- Carries a small circuit board over an aluminium plate that bends slightly in use, in a device worn on the forearm.
- Datum: centre of the board. The board is 42 x 28.5 x 0.8 mm, with all its parts on top.
- The gap under the board is 0.5 mm, above an insulating film that is already stuck to the plate.
- One screw boss, 5 mm across, stands up through the gap at (-17.5, -5.5), near the board's rear edge. It is the only rigid fixing.
- The board must not be strained as the plate bends, nor rattle, nor give way when plugs are pushed into its edge sockets.
- Indoors, next to a sweating arm. 50 a year.

A second screw or hard spacers would make the board bend with the plate. A soft layer under the whole board supports it everywhere and lets the plate move, so I use closed-cell foam, which doesn't soak up sweat, with adhesive on both faces.

Thickness is the gap, 0.5 mm. The outline is the board's full 42 × 28.5 rectangle, so the edges are backed where plugs go in. Round the boss I cut a notch 6 mm wide, which clears it by 0.5 on three sides and is open at the rear edge, so the pad has a single outline and no loose slug. It is cut flat on the laser with both liners on, which needs no die for so few. The foam must therefore be polyethylene: PVC and neoprene, which are also sold as closed-cell foam, give off hydrogen chloride under the laser.

The part in build123d (millimetres):

```python
"""Hub pad. Closed-cell foam, adhesive on both faces: it carries the hub board"""

from build123d import *

hub_length = 42
hub_width = 28.5
hub_lift = 1
hub_liner_t = 0.5
hub_hole = (-17.5, -5.5)
hub_boss_d = 5
pad_notch = (hub_hole[0] + hub_boss_d / 2 + 0.5, hub_hole[1] - hub_boss_d / 2 - 0.5, hub_hole[1] + hub_boss_d / 2 + 0.5)  # front, two sides
hub_pad_outline = [(-hub_length / 2, -hub_width / 2), (-hub_length / 2, pad_notch[1]), pad_notch[:2], pad_notch[::2], (-hub_length / 2, pad_notch[2]),
                   (-hub_length / 2, hub_width / 2), (hub_length / 2, hub_width / 2), (hub_length / 2, -hub_width / 2)]
outline = hub_pad_outline
thickness = hub_lift - hub_liner_t

with BuildPart() as pad:
    with BuildSketch():
        Polygon(*outline[::-1], align=None)
    extrude(amount=thickness)

result = pad.part
```
